The body of a positioner's strut, 120 a year for vacuum and 4 K, holds the following at heights in mm from its lower end. An M12 × 0.5 end piece reaches in to 3.0 and clamps a drive flange, Ø11.46, up to 4.7, with a lug on top, 1.44 wide, that reaches radius 5.58 and ends at 5.7; above it a Ø10 rotor turns, and a rod flange of Ø10.34 slides between 9.0 and 16.0 with a lug 1.44 wide that reaches radius 5.58; a bronze bush, Ø11.54 × 2.1, sits at 22.3, bears a 14.7 N push upward and must not loosen when cold, and a Ø12.2 collar on the rod sinks to 24.9. Four leads in a flat sleeve, 1.4 × 0.36, run up inside to about 21 and out to a Ø2 cable held on the outside, and the next strut's axis passes 16.9 mm away.

One piece keeps the drive's seat, the rod's guide and the bush on one axis, so I turn and bore it from bar. The bores step from Ø11.5 to Ø10.4, which makes the shoulder that the drive is clamped against, then back to Ø11.5 for the bush and Ø13 for the collar.

With the seat bored to JS6 and the bush turned to js6, ±0.0055 mm each, the bush is 0.029 to 0.051 mm oversize. If the wall took all of that, it would see 0.051/11.5 × 110 GPa = 490 MPa. Grade 2 would yield, so this is titanium grade 5.

Two broached keyways, 1.5 mm wide, run opposite each other: one for the lugs of drive and rod, and one for the leads. A flat 6.4 mm from the axis takes the cable and its cover plate. Where the plate's pocket passes over the bush, 0.65 mm of wall remains. It is thinner elsewhere: 0.5 mm between a vent and the lugs' keyway, 0.47 mm between the leads' hole and the bush's seat, 0.4 mm between the flat and the M12 thread, 0.35 mm where the cable's groove crosses the leads' keyway, 0.14 mm between the pocket's tip and the collar's bore, and 0.11 mm between the mouths of the plate's two M2 holes and the outside, which grows to 0.95 mm at a depth of 1 mm. Flat, groove, pocket, leads' keyway and collar's bore must therefore not be cut past their drawn size. The outside is Ø14 below and Ø15 above, clear of the next strut. Two windows take a hook spanner, and two Ø2 holes vent the inside.

CAD program (CadQuery, mm):

```python
"""Housing. Lower barrel and upper sleeve in one piece; one flat runs along both."""

import math

import cadquery as cq

EDGE, LEAD_IN = 0.2, 0.3  # broken edges and lead-ins
SLIM = (0.1, LEAD_IN)  # depth and length of the lead-in at a press fit, or beside a narrow seating face
M2 = (2, 0.4)
FOOT_THREAD = (12, 0.5)
CABLE_D, CABLE_SQUEEZE = 2, 0.2
HOUSING_L = 28.7
BARREL_D, BARREL_L, SLEEVE_D, SLEEVE_EDGE = 14, 10.5, 15, 0.3
HOUSING_THREAD_L = 3.5
HOUSING_BORES = [(11.5, 4.7), (10.4, 22.3), (11.5, 24.4), (13, HOUSING_L)]
HOUSING_LEAD_IN = (0.2, 0.6)  # depth and length, into the rod's guide
KEYWAY_W, KEYWAY_TO = 1.5, 5.65  # two along the guide: under the flat for the leads, opposite it for the lugs
FLAT_X, FLAT_TO = 6.4, 21.7
WINDOW_W, WINDOW_H = 2.6, 2  # for a hook spanner
VENT_D, VENTS = 2, [(-148, 19), (155, 15)]  # angle from the flat, z
PLATE_Z = 17.1
PLATE_T = 2
PLATE_CORNER = 0.7
PLATE_PLAY = 0.1
PLATE_OUTLINE = [(0.2, 7.2), (-3, 5), (-4.4, 2.8), (-4.4, -0.8), (-2.8, -4.8), (4.4, -4.8), (4.4, 4.6)]
PLATE_SCREWS = [(-2.7, 1.85), (2.7, -1.85)]
GROOVE_END, GROOVE_ANGLE, GROOVE_L, GROOVE_Z = (0.5, 0.7), 225, 8, 0.4  # the cable's way
LEAD_HOLE_AT, LEAD_HOLE_D = (-0.25, 3.9), 1.65  # for the leads, clear of the cable's grip
UPRIGHT = (True, True, False)
FLAT = cq.Plane(origin=(FLAT_X, 0, PLATE_Z), xDir=(0, 1, 0), normal=(1, 0, 0))  # on the housing


def outer_step(radius, z_from, z_to, first=0.0, last=0.0):
    """A diameter from one height to another, with a chamfer, or a lead-in (depth, length), at its first and last edge."""
    (first, rise), (last, fall) = (edge if isinstance(edge, tuple) else (edge, edge) for edge in (first, last))
    start = [(radius - first, z_from), (radius, z_from + rise)] if first else [(radius, z_from)]
    end = [(radius, z_to - fall), (radius - last, z_to)] if last else [(radius, z_to)]
    return start + end


def inner_step(radius, z_from, z_to, first=0.0, last=0.0):
    """The same for a bore."""
    return [(2 * radius - r, z) for r, z in outer_step(radius, z_from, z_to, first, last)]


HOUSING_OUTSIDE = [
    *outer_step(BARREL_D / 2, 0, BARREL_L, EDGE),
    *outer_step(SLEEVE_D / 2, BARREL_L, HOUSING_L, SLEEVE_EDGE, SLEEVE_EDGE),
]
HOUSING_INSIDE = [
    *inner_step(HOUSING_BORES[0][0] / 2, 0, HOUSING_BORES[0][1]),
    *inner_step(HOUSING_BORES[1][0] / 2, HOUSING_BORES[0][1], HOUSING_BORES[1][1], HOUSING_LEAD_IN),
    *inner_step(HOUSING_BORES[2][0] / 2, HOUSING_BORES[1][1], HOUSING_BORES[2][1], last=SLIM),
    *inner_step(HOUSING_BORES[3][0] / 2, HOUSING_BORES[2][1], HOUSING_L),
]


def plate_pocket(play=0.0):
    """The room for the side plate, standing on the flat."""
    outline = cq.Workplane(FLAT).polyline(PLATE_OUTLINE).close()
    if play:
        outline = outline.offset2D(play, "intersection")
    return outline.extrude(PLATE_T).edges("|X").fillet(PLATE_CORNER + play)


def cable_groove(z):
    """One of the two round grooves between which the side plate and the housing squeeze the cable."""
    angle = math.radians(GROOVE_ANGLE)
    end = cq.Plane(
        origin=FLAT.toWorldCoords((*GROOVE_END, z)),
        xDir=(1, 0, 0),
        normal=(0, math.cos(angle), math.sin(angle)),
    )
    ball = cq.Workplane(end).sphere(CABLE_D / 2)
    return cq.Workplane(end).circle(CABLE_D / 2).extrude(GROOVE_L).union(ball)


housing = (
    cq.Workplane("XZ")
    .polyline([*HOUSING_OUTSIDE, *reversed(HOUSING_INSIDE)])
    .close()
    .revolve(360, (0, 0, 0), (0, 1, 0))
    .cut(cq.Workplane("XY").circle(FOOT_THREAD[0] / 2).extrude(HOUSING_THREAD_L))
    .cut(
        cq.Workplane("XY")
        .box(SLEEVE_D, SLEEVE_D, FLAT_TO, centered=(False, True, False))
        .translate((FLAT_X, 0, 0))
    )
    .cut(plate_pocket(PLATE_PLAY))
    .cut(cq.Workplane("XY").box(2 * KEYWAY_TO, KEYWAY_W, HOUSING_L, centered=UPRIGHT))
    .cut(
        cq.Workplane(FLAT)
        .pushPoints([LEAD_HOLE_AT])
        .circle(LEAD_HOLE_D / 2)
        .extrude(-FLAT_X + 3)
    )
    .cut(
        cq.Workplane(FLAT)
        .pushPoints(PLATE_SCREWS)
        .circle(M2[0] / 2)
        .extrude(-FLAT_X + 3)
    )
    .cut(cable_groove(GROOVE_Z + CABLE_SQUEEZE))
    .cut(cq.Workplane("XY").box(WINDOW_W, SLEEVE_D, WINDOW_H, centered=UPRIGHT))
)
for angle, z in VENTS:
    vent = cq.Workplane("YZ").circle(VENT_D / 2).extrude(SLEEVE_D)
    housing = housing.cut(vent.rotate((0, 0, 0), (0, 0, 1), angle).translate((0, 0, z)))

result = housing
```
